Behind the front frame of a heated cabinet, a door clamp is screwed to a steel anchor on the hot chamber. One pad between frame and anchor has to hold the heat back while the screws clamp through it.

- Datum: midway between the two M5 screws, which stand at x -11 and 11.
- Anchor face: 32 wide, 20 high, at up to 220 °C. It can shift 1.5 mm in any direction against the cabinet.
- Frame: 0.91 mm painted sheet, 10 mm in front of the anchor.
- Room: 38 mm between the frame's folded walls, x -19 to 19; height is free.
- Clamping force: about 6 kN from both screws. The pad must not creep or soften.
- Heat passed: no more than 5 W at 150 K across it.
- Quantity: 400 a year.

Heat and steady pressure together rule out most plastics, so the pad is mica laminate, profile-cut from 10 mm sheet to fill the gap in one layer.

It measures 35 × 26 mm, which covers the anchor even when that shifts and still fits between the folded walls. The screws pass through 8.5 mm slots, which leave 1.75 mm all round for the chamber's movement. The slots are open at the pad's ends: closed holes would leave only 2.25 mm of brittle mica there.

About 500 mm² stays in contact with the anchor, so the clamping pressure is 6000 / 500 = 12 MPa. With a conductivity near 0.3 W/mK the pad passes 0.3 × 0.0005 × 150 / 0.01 = 2.25 W. The outer corners have a 2 mm radius.

The model, in CadQuery:

```python
"""Anchor pad, between the front frame and the clamp's anchor. Origin: midway between the screws, on one face."""

import cadquery as cq

FLOAT = {4: 7, 5: 8.5, 6: 10, 8: 12}  # where the cabinet is screwed to the chamber: room for welding errors and growth with heat
PAD_T, PAD_W, PAD_L = 10, 26, 35  # mica between the front frame and the hot anchor
CLEVIS_SCREW_X = 11

pad = (
    cq.Workplane("XY")
    .box(PAD_L, PAD_W, PAD_T, centered=(True, True, False))
    .edges("|Z")
    .fillet(2)
)

slots = (
    cq.Workplane("XY")
    .pushPoints([(-PAD_L / 2, 0), (PAD_L / 2, 0)])
    .slot2D(PAD_L - 2 * CLEVIS_SCREW_X + FLOAT[5], FLOAT[5])
    .extrude(PAD_T)
)

result = pad.cut(slots)
```
